Between the shoulder and elbow of a robot arm for 165 kg, this link swings from 60° back to 76° forward, 1,500 a year, in oil mist. From the shoulder axis (x forward, y left, z along the link), it bolts to the shoulder reducer's output at y = −104 (290 mm pilot, 21 M10 on 248 and six M16 on 186, in three groups, the first at −5°) and to the elbow reducer's at z = 1,150, y = −242 (244 mm pilot, 15 M10 on 220 and six M16 on 164, the first group at 25°). A balancer's rod eye, 44 mm wide and 110 across, pulls with 28 kN on a stepped 56/36 mm pin at x = −215, y = −200, and its 292 mm barrel lies close behind. The drives peak at 11 and 7.7 kN m. The link also carries two cable plates on six M6 threads at y = −305 and two elbow stop buffers. A dog on the link, 40 mm wide, runs between two buffers on the shoulder housing, 231 mm from the axis at y = −77, and meets them 1° past either end of the swing.

The two reducer faces lie 138 mm apart sideways, so the link is twisted as well as bent. A closed box resists both, and a sand casting round a core gives one in a single piece of ductile iron, with 10 mm walls.

The box starts at a 362 mm foot disc and slants outward to a 310 mm top boss. Under the M10 heads the floors are 40 mm thick at the foot and 48 mm at the top. All these screws go in from the outer side. One group at the foot lies behind the cheek that carries the balancer pin, so a window in that cheek lets the key through.

The pin is held on both sides of a 70 mm slot, which leaves 13 mm on each side of the eye. A hollow in the back clears the barrel. Rounded openings in the inner wall support the core and let the sand out.

The model, in FreeCAD:

```python
"""Lower arm."""

import math
import FreeCAD as App
import Part
from FreeCAD import Vector

ARM = 1150
STOCK = 3
EDGE = 0.5  # lead-in of turned edges
PITCH = {3: 0.5, 4: 0.7, 5: 0.8, 6: 1, 8: 1.25, 10: 1.5, 12: 1.75, 16: 2, 20: 2.5}
CLEAR = {3: 3.4, 4: 4.5, 5: 5.5, 6: 6.6, 8: 9, 10: 11, 12: 13.5, 16: 17.5, 20: 22}
COUNTERBORE = {4: 8, 5: 10, 6: 11, 8: 15, 10: 18, 12: 20, 16: 26}
TOOLING = 8  # holes by which castings are screwed to the machine's table
PLUG, PLUG_PITCH, PLUG_THREAD = 12, 1.5, 9
REAM_STOCK, REAM_SHORT = 0.3, 0.5  # what the drill leaves on a reamed diameter, and how much deeper it goes
DOWEL = (8, 16)
ZERO_HOLE = (6, 8)
X = Vector(1, 0, 0)
Y = Vector(0, 1, 0)
Z = Vector(0, 0, 1)


def frame(origin, across, normal):
    """A placement with its x across and its z along the normal."""
    return App.Placement(origin, App.Rotation(across, normal.cross(across), normal, "ZXY"))


def facing(origin, way):
    """A placement for round features, with its z along way."""
    return App.Placement(origin, App.Rotation(Z, way))


def side(y):
    """Seen from the near side: across is x, up is z."""
    return frame(Vector(0, y, 0), X, -Y)


def cross(x):
    """Seen from the front: across is y, up is z."""
    return frame(Vector(x, 0, 0), Y, X)


def moved(plane, u, v=0):
    return plane * App.Placement(Vector(u, v, 0), App.Rotation())


def offset(plane, d):
    return plane * App.Placement(Vector(0, 0, d), App.Rotation())


def behind(plane):
    """The same plane seen from its other side; across stays, so up turns over."""
    return plane * App.Placement(Vector(0, 0, 0), App.Rotation(X, 180))


def rearward(plane, spots):
    """A plane seen from its other side, with its spots."""
    return behind(plane), [(u, -v) for u, v in spots]


def polar(r, angle):
    return r * math.cos(math.radians(angle)), r * math.sin(math.radians(angle))


def ring(count, r, start=0):
    return [polar(r, start + 360 * k / count) for k in range(count)]


def groups(count, r, step, start):
    """Three groups of holes on one circle."""
    return [polar(r, start + 120 * g + step * (k - (count - 1) / 2)) for g in range(3) for k in range(count)]


def outline(points):
    """A closed outline; a third number rounds that corner."""
    runs = []  # start, middle, end and radius of the arc at each corner
    for a, b, c in zip([points[-1], *points], points, [*points[1:], points[0]]):
        at, r = Vector(b[0], b[1], 0), b[2] if len(b) > 2 else 0
        u = (Vector(a[0], a[1], 0) - at).normalize()
        v = (Vector(c[0], c[1], 0) - at).normalize()
        half = u.getAngle(v) / 2
        if r:
            reach = r / math.tan(half)
            middle = at + (u + v).normalize() * (r * (1 / math.sin(half) - 1))
            runs.append((at + u * reach, middle, at + v * reach, r))
        else:
            runs.append((at, at, at, 0))
    edges = []
    for (start, middle, end, r), following in zip(runs, [*runs[1:], runs[0]]):
        if r:
            edges.append(Part.Arc(start, middle, end).toShape())
        edges.append(Part.LineSegment(end, following[0]).toShape())
    return Part.Wire(edges)


def rounded(points):
    return Part.Face(outline(points))


def box(u, v, w, h, r):
    """The corners of a rounded rectangle about (u, v)."""
    return [(u - w / 2, v - h / 2, r), (u + w / 2, v - h / 2, r), (u + w / 2, v + h / 2, r), (u - w / 2, v + h / 2, r)]


def disc(d, at=(0, 0)):
    return Part.Face(Part.Wire([Part.Circle(Vector(at[0], at[1], 0), Z, d / 2).toShape()]))


def spun(points, plane):
    """A solid of revolution from (radius, height) about the plane's normal."""
    profile = rounded(points).transformed(side(0).toMatrix())
    return profile.revolve(Vector(0, 0, 0), Z, 360).transformed(plane.toMatrix())


def seat(plane, d, deep, lead=0):
    """A round cut from its floor, along the plane's normal."""
    r = d / 2
    mouth = [(r, deep - lead), (r + lead, deep)] if lead else [(r, deep + 0.5)]
    return spun([(0, 0), (r, 0), *mouth, (0, mouth[-1][1])], plane)


def drilled(plane, d, deep, tap=0, thread=0, ream=False):
    """A hole from its mouth, against the plane's normal."""
    r = d / 2
    wall = [(tap / 2, 0), (tap / 2, -thread), (r, -thread), (r, -deep)] if tap else [(r, 0), (r, -deep)]
    if ream:
        wall += [(r - REAM_STOCK / 2, -deep), (r - REAM_STOCK / 2, -deep - REAM_SHORT)]
    return spun([(0, 0), *wall, (0, wall[-1][1] - 0.6 * wall[-1][0])], plane)


def through(plane, spots, d, deep):
    return [drilled(moved(plane, *s), d, deep) for s in spots]


def tapped(plane, spots, m, thread, pitch=0, deep=0):
    pitch = pitch or PITCH[m]
    return [drilled(moved(plane, *s), round(m - pitch, 1), deep or thread + 3 * pitch, m, thread) for s in spots]


def reamed(plane, spots, d, deep):
    return [drilled(moved(plane, *s), d, deep, ream=True) for s in spots]


def sunk(plane, spots, d, deep):
    """Counterbores and spot faces with their floors on the plane."""
    return [seat(moved(plane, *s), d, deep) for s in spots]


def faced(plane, d):
    return seat(plane, d, STOCK)


def bored(plane, d, deep, lead=EDGE):
    """A fitting seat with a lead-in, from its mouth on the plane: H7."""
    return seat(offset(plane, -deep), d, deep, lead)


def plugged(plane, deep):
    """A grease way with the thread for its plug."""
    return tapped(plane, [(0, 0)], PLUG, PLUG_THREAD + 3, PLUG_PITCH, deep)


def dowelled(plane, spots):
    """The hole for half of the dowel that clocks a joint."""
    return reamed(plane, spots, DOWEL[0], DOWEL[1] / 2 + 1)


def zero_hole(centre, way, r):
    """Each link has one beside its joint; at the joint's zero a two-pin gauge enters both."""
    return reamed(facing(centre + way * r, way), [(0, 0)], *ZERO_HOLE)


def stop_seat(plane, angle, along, aside):
    """A buffer's seat that looks at the ray at this angle on the plane, from so far to its left."""
    ray = plane.Rotation.multVec(Vector(*polar(1, angle), 0))
    left = plane.Rotation.multVec(Z).cross(ray)
    return frame(plane.Base + ray * along + left * aside, Y, left * -aside)


BUFFER_W, BUFFER_H, BUFFER_T = 58, 44, 50  # crushed to half, the elbow's buffers still stand clear of their screws
BUFFER_SCREWS = [(-16, 0), (16, 0)]
OVERRUN = 1  # the elbow meets its buffers about so many degrees past its range
J2_HUB, J2_DEPTH = 290, 44
J3_RIM, J3_HUB, J3_DEPTH = 326, 244, 112
BALANCER_Y = -200
CRANK = 215
BARREL_R = 146
CHEEK_OUT, CLEVIS = -305, 70
PIN_SCREWS = ring(12, 48, 15)
J2_SEAT = -60
DOG_R = 231
DOG_L = 74
DOG_W = 40
DOG_ANGLE = 182
J2_ZERO = App.Rotation(Y, -150).multVec(X)
ARM_ROWS = [(-45, -96, 164, 170, -158, -101, 24), (40, -106, 156, 181, -228, -101, 36), (130, -111, 152, 194, -294, -103, 42), (230, -111, 150, 196, -302, -110, 42),
            (400, -118, 125, 182, -289, -126, 42), (600, -135, 98, 161, -285, -140, 42), (800, -153, 78, 138, -291, -160, 42), (940, -152, 84, 128, -311, -194, 42),
            (1050, -148, 118, 136, -330, -221, 42), (1150, -146, 143, 146, -331, -223, 42)]  # z, back, front outside, front inside, outer side, inner side, corner
ARM_WALL, ARM_CORNER = 10, 22
FOOT_R, FOOT_FLOOR, ZERO_BOSS_R, J2_FACE = 181, -150, 226, J2_SEAT - J2_DEPTH
FOOT_ARCS = [(151, -45, 32, 28), (151, -139, -83, 28)]  # two recesses: radius, from, to, width
FRONT_WALL_END = [(FOOT_FLOOR, -10), (FOOT_FLOOR, 30), (-260, 88), (-260, -10)]  # the front wall ends blunt at the screws' pocket, so that it fills
BOSS_R, BOSS_IN, BOSS_OUT, BOSS_POCKET, BOSS_FLOOR = 155, -220, -335, 131, -296
J3_SEAT = -130
J3_FACE = J3_SEAT - J3_DEPTH
J2_SMALL, J2_LARGE = groups(7, 124, 9.5, -5), groups(2, 93, 17.5, -5)
J3_SMALL, J3_LARGE = groups(5, 110, 12, 25), groups(2, 82, 21, 25)
J2_DOWEL, J3_DOWEL = [polar(110, 55)], [polar(100, 85)]
J3_RANGE, SECTOR, SECTOR_R, SECTOR_Y = (-80, 170), (24, 58), (178, 222), -191  # the sector on the elbow casing runs between two buffers on the arm
CHEEK = [(-250, 50), (-192, 112, 80), (-125, 172, 120), (-76, 196), (112, 196), (104, 120, 10), (50, 26, 20), (54, -22, 45), (20, -54, 45), (-120, -38, 60), (-190, -54)]
WINDOW = [(-172, 80, 25), (-146, 126, 60), (-90, 160, 60), (46, 160, 12), (0, 62, 20), (-80, 22, 40), (-128, 26, 30)]
CHEEK_CORE = [(-172, -30, 8), (-118, -24, 40), (20, -42, 34), (42, -18, 30), (38, 30, 30), (91, 122, 20), (96, 196, 6), (68, 196, 6), (58, 154, 20), (9, 54, 30), (-77, 10, 50),
              (-130, 14, 40), (-172, 44, 8)]
ARM_GATE = behind(moved(side(-138), 0, 650))  # the pad that the arm is poured on
PLATE_Y = -305
UPPER_PLATE_SCREWS, LOWER_PLATE_SCREWS = [(48, 645), (46, 886), (-70, 645)], [(54, 366), (-70, 366), (20, 252)]
ARM_TOP, ARM_PIN = moved(side(0), 0, ARM), moved(side(CHEEK_OUT), -CRANK)
J3_STOPS = [stop_seat(offset(ARM_TOP, -SECTOR_Y - BUFFER_W / 2 - 1), end + lift + way * OVERRUN, sum(SECTOR_R) / 2, way * BUFFER_T)
            for end, lift, way in zip(SECTOR, J3_RANGE, (-1, 1))]
ARM_PLUGS = [moved(side(FOOT_FLOOR), *polar(88, -62)), moved(offset(ARM_TOP, -BOSS_FLOOR + 5), 2, 30)]
ARM_SEATS = [faced(behind(side(J2_FACE + 7)), 2 * FOOT_R + 2), bored(behind(side(J2_FACE + 7)), J2_HUB, 7),
             faced(behind(offset(ARM_TOP, -BOSS_IN)), 296), faced(behind(offset(ARM_TOP, -J3_FACE)), J3_HUB - 2 * STOCK),
             bored(behind(offset(ARM_TOP, -BOSS_IN)), J3_HUB, BOSS_IN - J3_FACE),
             *sunk(*rearward(side(J2_FACE - 3), [polar(78, -62)]), 32, 3),  # leads the grease from the plug to the reducer's middle
             faced(ARM_PIN, 130), bored(ARM_PIN, 56, 71), bored(offset(ARM_PIN, -140), 36, 38, lead=0), faced(ARM_GATE, 52)]
ARM_SPOTS = [*sunk(side(FOOT_FLOOR + 6), J2_SMALL, COUNTERBORE[10], 6), *sunk(side(FOOT_FLOOR + 10), J2_LARGE, COUNTERBORE[16], 10),
             *sunk(offset(ARM_TOP, -BOSS_FLOOR - 6), J3_SMALL, COUNTERBORE[10], 6), *sunk(offset(ARM_TOP, -BOSS_FLOOR - 12), J3_LARGE, COUNTERBORE[16], 12),
             *[faced(moved(side(PLATE_Y), *at), 26) for at in UPPER_PLATE_SCREWS + LOWER_PLATE_SCREWS]]
ARM_HOLES = (through(*rearward(side(J2_FACE), J2_SMALL), CLEAR[10], 40) + through(side(FOOT_FLOOR + 10), J2_LARGE, CLEAR[16], 36)
             + through(offset(ARM_TOP, -BOSS_FLOOR - 6), J3_SMALL, CLEAR[10], 48) + through(offset(ARM_TOP, -BOSS_FLOOR - 12), J3_LARGE, CLEAR[16], 42)
             + tapped(ARM_PIN, PIN_SCREWS, 6, 13) + tapped(side(PLATE_Y), UPPER_PLATE_SCREWS + LOWER_PLATE_SCREWS, 6, 12)
             + plugged(ARM_PLUGS[0], 46) + plugged(ARM_PLUGS[1], 60) + [h for p in J3_STOPS for h in tapped(p, BUFFER_SCREWS, 6, 13)]
             + dowelled(*rearward(side(J2_FACE), J2_DOWEL)) + dowelled(*rearward(offset(ARM_TOP, -J3_FACE), J3_DOWEL))
             + zero_hole(Vector(0, BOSS_IN - 20, ARM), -X, BOSS_R) + zero_hole(Vector(0, J2_FACE - 16, 0), J2_ZERO, ZERO_BOSS_R))
ARM_LUG = moved(side(-275), -106, 483)
TROUGH, TROUGH_L = frame(Vector(-236, BALANCER_Y, 206), Y, Vector(-0.103, 0, 1)), 560  # a hollow in the arm's back clears the balancer when the rear buffer gives
ARM_HOLDS = through(side(-300), [(14, 280), (14, 320), (-8, 760), (-8, 800)], TOOLING, 22)  # behind the harness plates


def arc_slot(r, start, end, wide):
    h = wide / 2

    def at(radius, angle):
        return Vector(*polar(radius, angle), 0)

    middle = (start + end) / 2
    return Part.Face(Part.Wire([
        Part.Arc(at(r + h, start), at(r + h, middle), at(r + h, end)).toShape(),
        Part.Arc(at(r + h, end), at(r, end) + at(h, end + 90), at(r - h, end)).toShape(),
        Part.Arc(at(r - h, end), at(r - h, middle), at(r - h, start)).toShape(),
        Part.Arc(at(r - h, start), at(r, start) + at(h, start - 90), at(r + h, start)).toShape()]))


def slab(plane, faces, amount, edge=0, both=False):
    """An extrusion whose far edges, or both ends' edges, are rounded."""
    first, *others = [face.extrude(Vector(0, 0, amount)) for face in faces]
    body = first.fuse(others).removeSplitter() if others else first
    if edge:
        ends = (0, amount) if both else (amount,)
        body = body.makeFillet(edge, [e for e in body.Edges if any(abs(e.CenterOfMass.z - z) < 1e-4 for z in ends)])
    return body.transformed(plane.toMatrix())


def boss(plane, d, amount, edge=0, at=(0, 0)):
    return slab(plane, [disc(d, at)], amount, edge)


def blend(body, plane, spots, d, amount, radius):
    """Adds round bosses to the body, with a fillet along the seam."""
    body = body.fuse([boss(plane, d, amount, at=at) for at in spots]).removeSplitter()
    local = plane.inverse()
    seam = []
    for e in body.Edges:
        p = local.multVec(e.valueAt((e.FirstParameter + e.LastParameter) / 2))
        on_wall = any(abs(math.hypot(p.x - u, p.y - v) - d / 2) < 0.01 for u, v in spots)
        if on_wall and 0.1 < p.z < amount - 0.1 and type(e.Curve) is not Part.Line:
            seam.append(e)
    return body.makeFillet(radius, seam)


def arm_loft(rows, wall=0):
    sections = [outline([(back + wall, y0 + wall, r - wall), (near - 0.8 * wall, y0 + wall, r - wall), (far - 1.4 * wall, y1 - wall, ARM_CORNER - wall),
                         (back + wall, y1 - wall, ARM_CORNER - wall)]).translated(Vector(0, 0, z)) for z, back, near, far, y0, y1, r in rows]
    return Part.makeLoft(sections, True, False, False, 8)


def arm_room():
    """The hollow inside the arm."""
    room = arm_loft(ARM_ROWS, ARM_WALL)
    room = room.common(slab(side(0), [rounded([(-200, 166), (60, 166), (60, 110), (250, 110), (250, 1040), (-200, 1040)])], 400))
    room = room.cut([boss(ARM_TOP, 2 * BOSS_R + 8, 400), boss(side(0), 2 * FOOT_R + 6, 400)])
    room = room.cut(slab(side(-263), [rounded(box(10, 518, 96, 146, 47))], 60))
    room = room.cut(boss(offset(TROUGH, -ARM_WALL), 2 * (BARREL_R + ARM_WALL) + 6, TROUGH_L + 2 * ARM_WALL))
    return room.cut([boss(side(-280), 22, 60, at=at) for at in UPPER_PLATE_SCREWS[1:2] + LOWER_PLATE_SCREWS[2:]])


def arm_casting():
    inner, top_inner = J2_FACE + 7 + STOCK, BOSS_IN + STOCK
    p = arm_loft(ARM_ROWS)
    p = p.cut(slab(cross(140), [rounded(FRONT_WALL_END)], 50))
    # foot: disc, screw pocket, and the cheek that carries the balancer's pin
    p = p.fuse(boss(side(inner), 2 * FOOT_R, inner - FOOT_FLOOR + 6, 5)).removeSplitter()
    p = p.cut(boss(side(FOOT_FLOOR), 2 * FOOT_R - 26, 200))
    p = p.fuse(slab(side(J2_FACE + 2), [rounded(CHEEK), disc(124, (-CRANK, 0))], J2_FACE + 2 - CHEEK_OUT - 2, 7)).removeSplitter()
    p = p.fuse([boss(offset(ARM_PIN, -20), 112, 20 + STOCK),
                boss(facing(J2_ZERO * ZERO_BOSS_R + Y * (J2_FACE - 16), J2_ZERO), 18, -14),
                boss(side(CHEEK_OUT + 10), 78, 12, 3)]).removeSplitter()
    p = p.cut(slab(side(FOOT_FLOOR), [rounded(WINDOW)], 200))
    p = p.cut(slab(side(BALANCER_Y + CLEVIS / 2), [rounded([(-320, -150), (-160, -150), (-138, -20, 60), (-143, 18), (-126, 40), (-130, 118), (-156, 152),
                                                            (-165, 220), (-320, 220)])], CLEVIS))
    p = p.cut([boss(offset(ARM_PIN, STOCK), 50, -80), boss(offset(ARM_PIN, -130), 30, -50)])
    dog = App.Placement(Vector(0, 0, 0), App.Rotation(Y, -DOG_ANGLE)) * side(J2_FACE - 6)
    p = p.fuse(slab(dog, [rounded(box(DOG_R, 0, DOG_L, DOG_W, 4))], -54, 3)).removeSplitter()
    p = p.cut([slab(side(FOOT_FLOOR - 1), [arc_slot(*arc)], -6, 3) for arc in FOOT_ARCS])
    p = p.cut(spun([(0, -inner - 1), (70, -inner - 1), (66, 124, 8), (0, 124)], side(0)))
    # top boss
    p = p.fuse(spun([(0, -top_inner), (146, -top_inner), (BOSS_R, -top_inner + 8, 6), (BOSS_R, -BOSS_OUT - 26, 40), (BOSS_R - 16, -BOSS_OUT, 6),
                     (0, -BOSS_OUT)], ARM_TOP)).removeSplitter()
    p = p.cut(spun([(0, -BOSS_FLOOR + 5), (46, -BOSS_FLOOR + 5, 3), (48, -BOSS_FLOOR), (BOSS_POCKET - 3, -BOSS_FLOOR, 5), (BOSS_POCKET, 350), (0, 350)], ARM_TOP))
    p = p.cut(spun([(0, 150), (148, 150), (148, -top_inner), (J3_HUB / 2 - STOCK, -top_inner), (J3_HUB / 2 - STOCK, -J3_FACE - STOCK),
                    (60, -J3_FACE - STOCK), (58, 280, 10), (0, 280)], ARM_TOP))
    p = p.fuse(boss(offset(ARM_TOP, -BOSS_FLOOR - 1), 50, 4, 2, polar(93, -30))).removeSplitter()
    # the block between the two J3 buffers
    corners = [stop.multVec(Vector(0, s * (BUFFER_H / 2 + 1), 0)) for stop in J3_STOPS for s in (-1, 1)]
    block = slab(side(J3_SEAT - 1), [rounded([(c.x, c.z) for c in corners])], J3_SEAT - 1 - (BOSS_IN + 6))
    p = p.fuse(block.cut(boss(ARM_TOP, J3_RIM + 12, 300))).removeSplitter()
    # bosses, lug, oval recess and core openings
    p = blend(p, side(-262), UPPER_PLATE_SCREWS + LOWER_PLATE_SCREWS, 22, -262 - PLATE_Y + STOCK, 6)
    p = p.cut(boss(TROUGH, 2 * BARREL_R + 6, TROUGH_L))
    p = p.fuse(slab(offset(ARM_LUG, -11), [disc(54)], 18, 4, both=True)).removeSplitter()
    flare = 16 * math.tan(math.radians(35))
    recess = Part.makeLoft([outline(box(10, 518, 68, 118, 33)),
                            outline(box(10, 518, 68 + 2 * flare, 118 + 2 * flare, 33 + flare)).translated(Vector(0, 0, 16))], True, True)
    p = p.cut(recess.transformed(side(-277).toMatrix()))
    p = blend(p, offset(ARM_GATE, -14), [(0, 0)], 48, 14 + STOCK, 5)
    p = p.cut(arm_room())
    p = p.cut(slab(side(FOOT_FLOOR + 6), [rounded(CHEEK_CORE)], 136))
    p = p.cut(spun([(0, 250), (21, 250), (21, 301), (34, 320), (0, 320)], moved(side(0), -18, 930)))
    return p.cut([slab(side(-190), [rounded(box(*opening))], -100)
                  for opening in [(14, 300, 70, 100, 34), (8, 518, 70, 110, 34), (-8, 780, 70, 100, 34)]])


arm = arm_casting()
for cut in ARM_SEATS:
    arm = arm.cut(cut)
arm = arm.cut(ARM_SPOTS)
arm = arm.cut(ARM_HOLES + ARM_HOLDS)

result = arm.removeSplitter()
Part.show(result)
```
